Two of these blades make a folding propeller that turns anticlockwise, seen from above, on a crop drone. Each swings on a vertical steel bush of 9.96 mm diameter, 30 mm from the rotor's axis, and has 10 mm of height between two 28 mm friction washers. The next rotor's axis is 963 mm away. A pair lifts 98 N in hover at 2,900 rpm and about 200 N at most; the speed can peak at 4,400 rpm. For transport the blade folds by about 93 degrees, and spin opens it again. Expect sun, dew and dust. Blades in a pair must match in mass and shape, and 240 are needed each year.

Matching pairs ask for a mould, so the blade is injection moulded in PA6 with 30 per cent glass, gated at the eye. It reaches 402 mm from its pivot, a rotor radius of 432 mm, which leaves 99 mm between neighbouring tips.

The chord grows to 73 mm at 110 mm out and tapers to 12 mm at the tip. Pitch falls from 19 to 6 degrees, since the outer sections move faster. The trailing edge is 0.9 mm thick so that it fills.

Pull decides the root. About 0.1 kg centred 0.18 m from the rotor's axis makes 3.8 kN at 4,400 rpm. The eye is therefore 30 mm across and 10 mm thick, with a 10.2 mm bore, and runs out in a wedge into a neck about 9 mm thick. So much nylon would mould with voids, so 1.8 mm grooves core the eye from both faces and the neck from below. I estimate 35 to 38 MPa in the neck, to be proved by a spin test.

The model, in FreeCAD:

```python
"""Blade CCW. The origin lies on the bush's axis, 30 mm out from the rotor's, at the eye's mid-height; x runs out to the tip and z up."""

import math
import FreeCAD as App
import Part
from FreeCAD import Vector

EYE_D, EYE_T, EYE_BORE = 30, 10, 10
CORING_W, EYE_CORING, NECK_FLOOR, NECK_RUN_OUT = 1.8, 2.4, 1, 16  # narrow grooves keep the thick root free of voids
NECK_GROOVES = [(11.4, 7, 66, 2.6), (5.6, 12, 80, 1), (-0.4, 13, 80, -0.7), (-6.4, 12, 70, -1.8), (-11.4, 7, 23, 0.5)]  # ahead, from, to, floor at the outer end
BLADE_ROWS = [  # station, chord, thickness, pitch angle, leading edge ahead, leading edge up
    (20, 29, 9.4, 0, 14, 0.1), (45, 38, 9, 9, 16, 2), (75, 55, 6.5, 18, 20, 6), (110, 73, 5.4, 19, 25, 8.5),
    (160, 71, 4.8, 15, 25, 8), (220, 62, 4.2, 11.5, 22, 7.5), (290, 50, 3.4, 9, 18, 7.5), (345, 39, 2.7, 7.5, 13, 7.5),
    (380, 28, 2.1, 6.5, 8, 7.5), (402, 12, 1.6, 6, 0, 7)]
TRAILING_EDGE = 0.9
Y = Vector(0, 1, 0)


def sin(degrees):
    return math.sin(math.radians(degrees))


def cos(degrees):
    return math.cos(math.radians(degrees))


def aerofoil(row, hand):
    """A cambered section across the blade, with its leading edge toward hand x y."""
    x, chord, thickness, pitch, ahead, up = row

    def point(u, side):
        half = 5 * (thickness - TRAILING_EDGE / 3) * (0.2969 * u ** 0.5 - 0.126 * u - 0.3516 * u ** 2 + 0.2843 * u ** 3 - 0.1036 * u ** 4)  # NACA four-digit
        rise = side * (half + u * TRAILING_EDGE / 2) + 0.12 * bool(pitch) * chord * u * (1 - u)
        return Vector(x, hand * (ahead - u * chord * cos(pitch) - rise * sin(pitch)), up - u * chord * sin(pitch) + rise * cos(pitch))

    shares = [(k / 8) ** 2 for k in range(9)]
    points = [point(u, 1) for u in shares[:0:-1]] + [point(u, -1) for u in shares]
    curve = Part.BSplineCurve()
    curve.interpolate(Points=points, Parameters=[float(k) for k in range(len(points))])
    return Part.Wire([curve.toShape(), Part.makeLine(points[-1], points[0])])


def blade_wing(hand):
    return Part.makeLoft([aerofoil(row, hand) for row in BLADE_ROWS], True, False, False, 8)


def blade_eye():
    """It runs out in a wedge into the blade's neck."""
    face, shank, end = EYE_T / 2, BLADE_ROWS[0][0] + 2, BLADE_ROWS[0][0] + 18

    def slot(z):
        r = EYE_D / 2 - abs(z) * math.tan(math.radians(1))  # 1 degree of draft
        return Part.Wire([
            Part.makeLine(Vector(0, -r, z), Vector(shank, -r, z)),
            Part.Arc(Vector(shank, -r, z), Vector(shank + r, 0, z), Vector(shank, r, z)).toShape(),
            Part.makeLine(Vector(shank, r, z), Vector(0, r, z)),
            Part.Arc(Vector(0, r, z), Vector(-r, 0, z), Vector(0, -r, z)).toShape()])

    eye = Part.makeLoft([slot(-face), slot(0), slot(face)], True, True)
    side = [(-EYE_D, -face), (shank + 3, -face), (end, 2 - face), (end, face - 2), (shank + 3, face), (-EYE_D, face)]
    points = [Vector(x, -EYE_D, z) for x, z in side]
    wedge = Part.Face(Part.makePolygon(points + points[:1])).extrude(Vector(0, 2 * EYE_D, 0))
    bore = Part.makeCylinder(EYE_BORE / 2 + 0.1, 2 * EYE_T, Vector(0, 0, -EYE_T))
    return eye.common(wedge).cut(bore)


def eye_coring(way):
    """The ring groove in the eye's upper (1) or lower (-1) face."""
    middle, floor = (EYE_D + EYE_BORE) / 4, EYE_T / 2 - EYE_CORING
    outer, inner = [
        Part.makeCone(middle + side * (CORING_W / 2 - 0.2), middle + side * (CORING_W / 2 + 0.2), EYE_T - 2 * floor,
                      Vector(0, 0, way * floor), Vector(0, 0, way))
        for side in (1, -1)]
    return outer.cut(inner)


def neck_coring(hand):
    """Grooves along the underside of the neck; they run out in ramps."""
    grooves = []
    for ahead, start, end, floor in NECK_GROOVES:
        run = Vector(end - start, 0, floor - NECK_FLOOR).normalize()
        down = Y.cross(run)
        sections = []
        for depth, flare, run_out in ((0, -0.3, 0), (EYE_T - 2, 0.3, NECK_RUN_OUT)):
            origin = Vector(start - flare, hand * ahead, NECK_FLOOR) + down * depth
            along = run * (end - start + run_out)
            across = Y * ((CORING_W + flare) / 2)
            points = [origin - across, origin + along - across, origin + along + across, origin + across]
            sections.append(Part.makePolygon(points + points[:1]))
        grooves.append(Part.makeLoft(sections, True, True))
    return grooves


hand = 1

piece = blade_wing(hand).fuse(blade_eye()).removeSplitter()
for coring in [eye_coring(1), eye_coring(-1), *neck_coring(hand)]:
    piece = piece.cut(coring)

result = piece
Part.show(result)
```
